Inside the brush roller of a robot vacuum runs a stiff core that carries everything else. Measured from its middle, the flanges of two end plugs close it at 79 mm to each side; the plugs' spigots will be made to suit it. Three flexible bristle strips lie on its outside, with backs shaped for a diameter of 18 mm, and a soft TPE layer is then moulded over them. The roller turns at 1,200 rpm with up to 0.14 N m, and a caught cord can pull at its middle with 30 N. It should bend by less than 1 mm, so that the bristles keep even contact with the floor. Dust and damp hair surround it, and 40,000 are needed a year.

The core is a plain round part, long for its width, and it must be straight and even. Moulding it would call for draft in the bore: 1 degree from both ends over 79 mm takes 1.4 mm off the wall at the ends or adds it in the middle. Extruded ABS tube has a constant wall and needs only sawing to 158 mm.

I take 18 mm outside and 14 mm inside. With 30 N at mid-span the 2 mm wall sees 1,185 N mm / 363 mm³ = 3.3 MPa and bends by about 0.35 mm, well inside the limit. A solid bar would be 1.6 times as stiff for 2.5 times the weight, and it would leave no bore for the end plugs' spigots. ABS also glues well to plugs of the same plastic.

The part in build123d (millimetres):

```python
"""Roller core. In the roller's frame: z runs along it, toward the drive."""

from build123d import *

WALL = 2.0
ROLLER_L = 158
CORE_D = 18
CUT = Mode.SUBTRACT


def disc(d, *places, bore=0):
    with BuildSketch() as s:
        with Locations(*(places or [(0, 0)])):
            Circle(d / 2)
            if bore:
                Circle(bore / 2, mode=CUT)
    return s.sketch


def level_edges(shape, z):
    return shape.edges().filter_by(lambda e: all(abs((e @ t).Z - z) < 1e-4 for t in (0, 0.4, 1)))


def coved(solid, z, radius, way=1):
    """The solid with a cove round its foot, where it stands on a level face, or hangs from one."""
    ground = Solid.extrude(Face.make_rect(800, 800, Plane.XY.offset(z)), (0, 0, -way * 2 * WALL))
    standing = solid.fuse(ground).solid()
    return standing.fillet(radius, [e for e in level_edges(standing, z) if e.length < 799]).cut(ground).solid()


def slab(sketch, z0, z1, draft=0, on=Plane.XY, root=0, tip=0):
    """The sketch extruded from z0 to z1, its sides leaning in by the draft on the way.
    root: the radius that blends it into the face that it stands on. tip: the radius round its far end."""
    way, solids = 1 if z1 > z0 else -1, []
    for face in sketch.faces():
        solid = Solid.extrude(face.moved(Pos(0, 0, z0)), (0, 0, z1 - z0))
        if draft:
            solid = solid.draft([f for f in solid.faces() if abs(f.normal_at().Z) < 0.5], Plane((0, 0, z0), z_dir=(0, 0, way)), draft)
        if tip:
            solid = solid.fillet(tip, level_edges(solid, z1))
        if root:
            solid = coved(solid, z0, root, way)
        solids.append(solid.moved(on.location))
    return Part(solids) if len(solids) > 1 else solids[0]


def rise(sketch, z0, z1, draft=0, on=Plane.XY, root=0, tip=0):
    add(slab(sketch, z0, z1, draft, on, root, tip))


with BuildPart() as p:
    rise(disc(CORE_D, bore=CORE_D - 2 * WALL), -ROLLER_L / 2, ROLLER_L / 2)

result = p.part
```
